- This block closes the motor end of an extruded rail and steadies a lead screw there. Datum: the screw's axis and the rail's end face.
- The screw's journal runs in a dry flanged bush, 12 mm outside and 12 mm long, with a 15 mm flange on the outer face. The screw floats lengthwise, so the bush sees radial load only.
- Rail end: 110 mm wide, from 21 mm below the axis to 23 mm above. It has four M5 threads at ±33 mm across and ±14.5 mm up and down.
- A carriage nose 16 mm wide travels right through, over the screw. Its underside is an arch of 12.5 mm radius about the axis, its top 20.5 mm up.
- Two 10 mm rubber buffers sit on the inner face at ±19 mm. If the end switches fail, the carriage presses on them with up to 940 N.
- Indoors, dry. 1,500 a year.

The block is a plain plate with one awkward visitor, the carriage nose. I saw it from aluminium flat bar, 80 × 40 × 20 mm, and mill the rest; at 1,500 a year a casting would still need the bore and faces machined.

The nose would strike a full plate, so a notch 26 mm wide is open at the top. Its floor lies 8 mm above the axis. The nose's lowest corners are 9.6 mm up, which leaves 1.6 mm, and 5 mm on each side. Between the notch and the 12 mm bush seat 2 mm of metal remains.

The notch has 5.5 mm corners. The bush's seat is reamed, with a 0.5 mm lead-in at the outer face. Four 5.5 mm clearance holes match the rail's threads, and the inner face stays flat beside the notch for the buffers.

The model, in build123d:

```python
"""Bush block. z = 0 is the face on the rail's end."""

import math
from build123d import *

slot_w = 26
port_x = 33
port_z = 14.5
ports = [(i * port_x, k * port_z) for i in (1, -1) for k in (1, -1)]
lead_in = 0.5  # at the mouths of seats
block_w = 80
block_h = 40
block_t = 20
screw_bush, block_notch = (12, 12, 15), (8, 5.5)  # the bush's outside, length and flange; floor and corners of the notch over it, through which the carriage's nose passes


def rounded_wire(corners, radii, closed):
    """Straight lines through the corners, each corner rounded by its radius."""
    points, marks = [Vector(p) for p in corners], []
    for k, (b, r) in enumerate(zip(points, radii)):
        if not r:
            marks.append((b, None, b))
            continue
        u, v = (points[k - 1] - b).normalized(), (points[(k + 1) % len(points)] - b).normalized()
        half = math.acos(u.dot(v)) / 2
        marks.append((b + u * (r / math.tan(half)), b + (u + v).normalized() * (r / math.sin(half) - r), b + v * (r / math.tan(half))))
    edges = []
    for k, (start, middle, end) in enumerate(marks):
        if middle is not None:
            edges.append(Edge.make_three_point_arc(start, middle, end))
        following = marks[(k + 1) % len(marks)][0]
        if (closed or k < len(marks) - 1) and (following - end).length > 1e-6:
            edges.append(Edge.make_line(end, following))
    return Wire(edges)


def outline(corners):
    """A face from (u, v) or (u, v, radius) corners."""
    face = Face(rounded_wire([c[:2] for c in corners], [c[2] if len(c) > 2 else 0 for c in corners], True))
    return face if face.normal_at().Z > 0 else -face


def notch_corners():
    floor, r = block_notch
    return [(-slot_w / 2, block_h, 0), (-slot_w / 2, floor, r), (slot_w / 2, floor, r), (slot_w / 2, block_h, 0)]


with BuildPart() as block:
    with BuildSketch():
        Rectangle(block_w, block_h)
        add(outline(notch_corners()), mode=Mode.SUBTRACT)
    extrude(amount=block_t)
    with Locations((0, 0, block_t)):
        CounterSinkHole(screw_bush[0] / 2, screw_bush[0] / 2 + lead_in, counter_sink_angle=90)
        with Locations(*ports):
            Hole(2.75)

result = block.part
```
